Between an encoder's metal housing and its circuit board, a spacer has to close the optical space against dust and set the board's height and position. From the housing's top face, which is 50 mm across, the board's underside must lie at 6.5, so that its 1.8 mm sensors stay 1.2 mm off a spinning code disc. The disc is 37 across and its upper face is at 3.5. The housing has three M2.5 threads at 22 mm radius, at 90°, 210° and 330°, and the board has matching holes. The board is 53.2 across and 1.6 thick, with two 2.05 mm locating holes at 23.6 mm radius, at 30° and 150°, and a 9 mm hole in the middle, through which the disc's hub is screwed to the shaft. A cover 69 mm across inside surrounds it all. It gets to about 95 °C in there, and 40,000 are needed a year.

Height matters most, since it sets the reading gap. Three posts, 6.5 mm high, carry the board directly at its screws, so tightening them cannot bend it. Each is 6 mm across at its foot and clears the disc's rim by 0.5 mm.

Wall, posts and pegs all draw in the same direction, so one simple mould makes the ring in one shot. PBT with 30% glass keeps its length under the screws at 95 °C.

The wall is 2.2 mm thick at the foot and 2.0 at the top, with 1° of draft. A skirt reaches 1.5 mm down round the housing with 0.1 mm of play; it centres the ring and makes dust turn a corner. The mould parts at the skirt's root, the widest line.

The ring closes the space only at its rim, and the board's open 9 mm middle hole would let dust in to the disc. So a 12 mm disc of polyimide tape is stuck over that hole once the hub's screw is tight, before the cover goes on. It holds on the board's upper face by 1.5 mm all round, 4.6 mm above the spinning disc. The board's designer is asked to keep a 13 mm circle there free of parts.

Two pegs, 2 mm at the root and tapered by 5°, enter the board's holes and place the sensors over the track before the screws go in.

The model, in CadQuery:

```python
"""Dust ring."""

from math import cos, radians, sin, tan
import cadquery as cq

DRAFT = 1
PEG_D = 2
BOARD_T = 1.6
HOUSING_TOP = 134.5
HOUSING_FLANGE_R = 25
DUST_R, DUST_WALL, DUST_SKIRT, POST_R, POST_D, PCB_PEG_R, PCB_PEG_BOSS_R = 26.6, 2, 1.5, 22, 5.4, 23.6, 1.8
PCB_Z = 141
CLEAR = {2.5: 2.9, 3: 3.4, 4: 4.5}


def polar(r, angle):
    return r * cos(radians(angle)), r * sin(radians(angle))


def lean(depth, angle=DRAFT):
    return depth * tan(radians(angle))


def cones(points, r1, r2, h, z=0):
    """A cone standing on height z at each of the points."""
    return (
        cq.Workplane("XY", origin=(0, 0, z))
        .pushPoints(points)
        .eachpoint(cq.Solid.makeCone(r1, r2, h), useLocalCoordinates=True)
    )


POSTS = [polar(POST_R, 90 + 120 * k) for k in range(3)]
PCB_PEGS = [polar(PCB_PEG_R, angle) for angle in (30, 150)]

height, skirt_r = PCB_Z - HOUSING_TOP, HOUSING_FLANGE_R + 0.1
ring = (
    cq.Workplane("XZ")
    .polyline([
        (skirt_r, 0),
        (skirt_r + 0.1, -DUST_SKIRT),
        (DUST_R - 0.1, -DUST_SKIRT),
        (DUST_R, 0),
        (DUST_R - lean(height), height),
        (DUST_R - DUST_WALL - 0.2 + lean(height), height),
        (DUST_R - DUST_WALL - 0.2, 0),
    ])
    .close()
    .revolve(360, (0, 0, 0), (0, 1, 0))
    .union(cones(POSTS, POST_D / 2 + 0.3, POST_D / 2 + 0.3 - lean(height), height))
    .cut(cones(POSTS, CLEAR[2.5] / 2, CLEAR[2.5] / 2 + lean(height), height))
)
# two pegs locate the board
ring = (
    ring
    .union(cones(PCB_PEGS, PCB_PEG_BOSS_R, PCB_PEG_BOSS_R - lean(height), height))
    .union(cones(PCB_PEGS, PEG_D / 2, PEG_D / 2 - lean(BOARD_T, 5), BOARD_T, z=height))
)

result = ring
```
